Each motor of a drone is screwed to a flat plate, which is then clamped on a printed plastic mount. The plastic softens at around 80 °C, and the motor runs hot.

Requirements, from the motor's axis, with x along the arm:
- Motor: four M3 threads, 3.5 mm deep, on a 25 mm circle at 45 degrees to x. The screws are M3 x 6 and come from the mount's side.
- The motor's open 9 mm bearing bore stays uncovered.
- Mount: four M3 clamp bolts at x = ±23.5, y = ±12 mm. Their heads or nuts bear on this plate, beside the motor.
- Load: assume one motor takes the pair's whole 37 N and pulls the plate off the mount. Torque reaches 0.4 N·m.
- 24 plates a year.

This plate is a heat break and a load spreader, so I want something stiff that conducts poorly and doesn't creep under bolt heads. Phenolic laminate does all three, where aluminium would pass the heat on.

The screws settle the thickness: 6 mm less the motor's 3.5 mm of thread leaves 2.5 mm. In bending, half the thrust acts over the 14.7 mm from motor screws to clamp bolts: 18.5 N x 14.7 mm = 270 N·mm. The weakest section, through the 9 mm hole, is 31 mm wide, which gives about 8 MPa, far below what the laminate bears.

The outline is 40 mm wide under the motor and has a rounded ear round each bolt. All holes are plain: eight of 3.4 mm and one of 9 mm. The plate is drilled and routed from sheet in one set-up, so the motor's holes stay true to the clamp's.

The model, in FreeCAD:

```python
"""Motor plate. It carries the motor, keeps its heat off the shell, and spreads the load of screws and bolts."""

import FreeCAD as App
import Part
from FreeCAD import Vector
from math import cos, radians, sin

M3_CLEAR = 3.4
PLATE_T = 2.5
PLATE_INNER_R = 2
SHELL_HALF = 24
SHELL_BELLY = 20
SHELL_EAR_X, SHELL_EAR_Y = 27.5, (8.5, 16.5)
SHELL_BOLT_X, SHELL_BOLT_Y = 23.5, 12
MOTOR_PCD = 25  # motor face: four M3 on a 25 mm circle
BEARING_D = 9
SIGNS = (1, -1)


def polar(r, angle):
    return r * cos(radians(angle)), r * sin(radians(angle))


def grid(size, at=(0, 0)):
    return [(at[0] + a * size[0] / 2, at[1] + b * size[1] / 2) for a in SIGNS for b in SIGNS]


MOTOR_SCREWS = [polar(MOTOR_PCD / 2, 45 + 90 * k) for k in range(4)]
SHELL_BOLTS = grid((2 * SHELL_BOLT_X, 2 * SHELL_BOLT_Y))


def upright_edges(shape, corners):
    """The upright edges of the plate at these corners, in all four quarters."""
    found = []
    for e in shape.Edges:
        c = e.CenterOfMass
        if abs(c.z - PLATE_T / 2) < 0.01 and any(abs(abs(c.x) - x) + abs(abs(c.y) - y) < 0.01 for x, y in corners):
            found.append(e)
    return found


def mount_plate():
    """A belly under the motor, and a rounded ear for each bolt."""
    inner, outer = SHELL_EAR_Y
    quarter = [(SHELL_HALF, inner - 1.5), (SHELL_EAR_X, inner + 1), (SHELL_EAR_X, outer), (13, outer), (9.5, SHELL_BELLY)]
    half = quarter + [(-x, y) for x, y in quarter[::-1]]
    points = [Vector(x, y, 0) for x, y in half + [(-x, -y) for x, y in half]]
    body = Part.Face(Part.makePolygon(points + points[:1])).extrude(Vector(0, 0, PLATE_T))
    body = body.makeFillet(3.5, upright_edges(body, [(SHELL_EAR_X, outer)]))
    return body.makeFillet(PLATE_INNER_R, upright_edges(body, quarter))


def hole(d, x=0, y=0):
    return Part.makeCylinder(d / 2, PLATE_T + 2, Vector(x, y, -1))


plate = mount_plate()
holes = [hole(M3_CLEAR, x, y) for x, y in MOTOR_SCREWS + SHELL_BOLTS]
holes.append(hole(BEARING_D))

result = plate.cut(holes)
Part.show(result)
```
